Before a pin is lowered into its holder, something must centre that holder by the domed head of its M4 button screw (7.6 mm across, 2.2 mm high), once every 3 seconds. A small air cylinder pushes with 68 N; from its mounting face the rod's shoulder stands at 4.5 mm, followed by 10 mm of M5 thread, and a fixed guide bore of 10.1 mm runs from 0 to 22 mm. After 10 mm of travel the part must meet the dome, whose seat lies at 31.2 mm, and when drawn back it must be wholly inside the guide. One is needed a year, for a dry hall.

A cone finds the middle of a dome by itself, so the part is a small cup: 10 mm across, with a 90 degree countersink 7.4 mm wide in its end. The guide bore leaves it 0.1 mm of play.

Length follows from the travel. Starting at the rod's shoulder, 16 mm puts the mouth at 20.5 mm when drawn back, inside the 22 mm guide. Extended, it reaches 30.5 mm, where the cone touches the shoulder of the dome, and 7.5 mm of the cup is still guided.

An M5 thread runs right through. The rod fills 10 mm of it, and the rest gives the top of the dome room. The outer edge at the mouth has a 0.5 mm chamfer.

It is turned from C45 bar, parted off and faced. Because it strikes a steel screw at every cycle, it is hardened to 50 HRC.

The model, in build123d:

```python
"""Locator cup. Its cone centres the holder by the dome of the holder's screw.

z = 0 is the end on the rod's shoulder, 4.5 mm from the cylinder's mounting face when drawn back; the mouth is on top.
"""

import math
from collections import defaultdict, namedtuple
from build123d import *

DOWN = (0, 0, -1)
CUT = Mode.SUBTRACT
G18 = 9.73  # G1/8 port
THREAD_PITCH = {G18: 0.907, 3: 0.5, 4: 0.7, 5: 0.8, 6: 1.0, 8: 1.25, 12: 1.75}
CUP_D = 10
CUP_L = 16
CUP_MOUTH = 7.4
Bore = namedtuple("Bore", "at along d depth through tap sink head head_depth fit cone", defaults=(True, 0, 0, 0, 0, False, 90))


def aim(at, way, x_dir=None):
    return Plane(origin=Vector(at), x_dir=x_dir, z_dir=Vector(way)).location


def drilled(d, spots, along, depth, **more):
    return [Bore(tuple(at), along, d, depth, **more) for at in spots]


def core_of(hole):
    """Diameter and depth of what the drill leaves."""
    pitch = THREAD_PITCH[hole.tap] if hole.tap else 0
    return round(hole.d - pitch + 0.001, 1) if hole.tap else hole.d, hole.depth + (0 if hole.through else 3 * pitch)


def drill(holes):
    patterns = defaultdict(list)
    for hole in holes:
        patterns[hole._replace(at=None, along=None)].append(aim(hole.at, hole.along))
    for hole, places in patterns.items():
        core, depth = core_of(hole)
        mouth = [(hole.head / 2, 0), (hole.head / 2, hole.head_depth), (hole.d / 2, hole.head_depth)] if hole.head else [(hole.d / 2, 0)]
        if hole.sink:
            mouth[-1:] = [(hole.sink / 2, hole.head_depth), (hole.d / 2, hole.head_depth + (hole.sink - hole.d) / 2 / math.tan(math.radians(hole.cone / 2)))]
        floor = [(0, depth)] if hole.through else [(core / 2, hole.depth), (core / 2, depth)] * bool(hole.tap) + [(0, depth + 0.3 * core)]
        tool = Solid.revolve(Face(Wire.make_polygon([(r, 0, z) for r, z in [(0, 0), *mouth, (hole.d / 2, hole.depth), *floor]])), 360, Axis.Z)
        with Locations(*places):
            add(tool, mode=CUT)


def outline(corners, plane=Plane.XY, radius=0):
    """A closed sketch; a third number rounds that corner."""
    with BuildSketch(plane, mode=Mode.PRIVATE) as sketch:
        with BuildLine():
            Polyline(*[c[:2] for c in corners], close=True)
        make_face()
        for x, y, r in [(*c, radius)[:3] for c in corners]:
            if r:
                fillet(sketch.vertices().sort_by_distance((x, y, 0))[0], r)
    return sketch.sketch


def turned(corners, mode=Mode.ADD):
    revolve(outline(corners, Plane.XZ), Axis.Z, mode=mode)


CUP_PROFILE = [(CUP_D / 2, 0), (CUP_D / 2, CUP_L - 0.5), (CUP_D / 2 - 0.5, CUP_L)]
LOCATOR_CUP_HOLES = drilled(5, [(0, 0, CUP_L)], DOWN, CUP_L, tap=5, sink=CUP_MOUTH)
profile = CUP_PROFILE
holes = LOCATOR_CUP_HOLES

with BuildPart() as part:
    turned([(0, profile[0][1]), *profile, (0, profile[-1][1])])
    drill(holes)

result = part.part
```
